We need the bearing sleeve inside a small wheel roller. It spins freely and unlubricated on a fixed 2 mm stainless pin, between two plastic faces 27.3 mm apart that take its end thrust. A soft TPE tread is moulded round it afterwards: a barrel 26.4 mm long, 12 mm thick in the middle and 8.8 mm at the ends, which mustn't work loose sideways. The load is up to 9.7 N across the pin, indoors, in a cheap toy-like robot. Yearly quantity is 1,080,000.

PP runs dry on steel, suits a TPE overmould and is cheap to mould in these numbers. The sleeve is 26.8 mm long. That leaves 0.5 mm of end play between the faces, and lets the hard ends stand 0.2 mm out of the tread on each side to take the thrust.

A long thin bore is hard to pull off a single pin, so two mould pins meet in the middle, each with 0.6° of draft. The bore is 2.2 mm there and opens to about 2.5 mm near the ends, with a 0.3 mm lead-in for the roller's pin.

The outside tapers the other way, from 6 mm in the middle to 5 mm at the ends. This locks the tread in both directions, and the mould can part at the thickest ring. The wall is 1.9 mm in the middle and about 1.3 mm near the ends.

The part in CadQuery (millimetres):

```python
"""Roller core."""

import math
import cadquery as cq

CORE_L, CORE_D, CORE_END_D, CORE_BORE = 26.8, 6, 5, 2.2  # its ends stand out of the tread and take the thrust
LEAD_IN = 0.3
FIT_DRAFT = 0.6


def lean(height, angle):
    return height * math.tan(math.radians(angle))


def turned(*points):
    """A solid of revolution about z from (radius, z) corners."""
    return cq.Workplane("XZ").polyline(points).close().revolve(360, (0, 0), (0, 1))


def spindle():
    """The core's outside: thickest in the middle, so that the tread can't slide off."""
    return turned((0, -CORE_L / 2), (CORE_END_D / 2, -CORE_L / 2), (CORE_D / 2, 0), (CORE_END_D / 2, CORE_L / 2), (0, CORE_L / 2))


end, mouth_r = CORE_L / 2, CORE_BORE / 2 + lean(CORE_L / 2, FIT_DRAFT)
bore = turned((0, 0), (CORE_BORE / 2, 0), (mouth_r, end - LEAD_IN), (mouth_r + LEAD_IN, end), (0, end))

result = spindle().cut(bore).cut(bore.mirror("XY"))
```
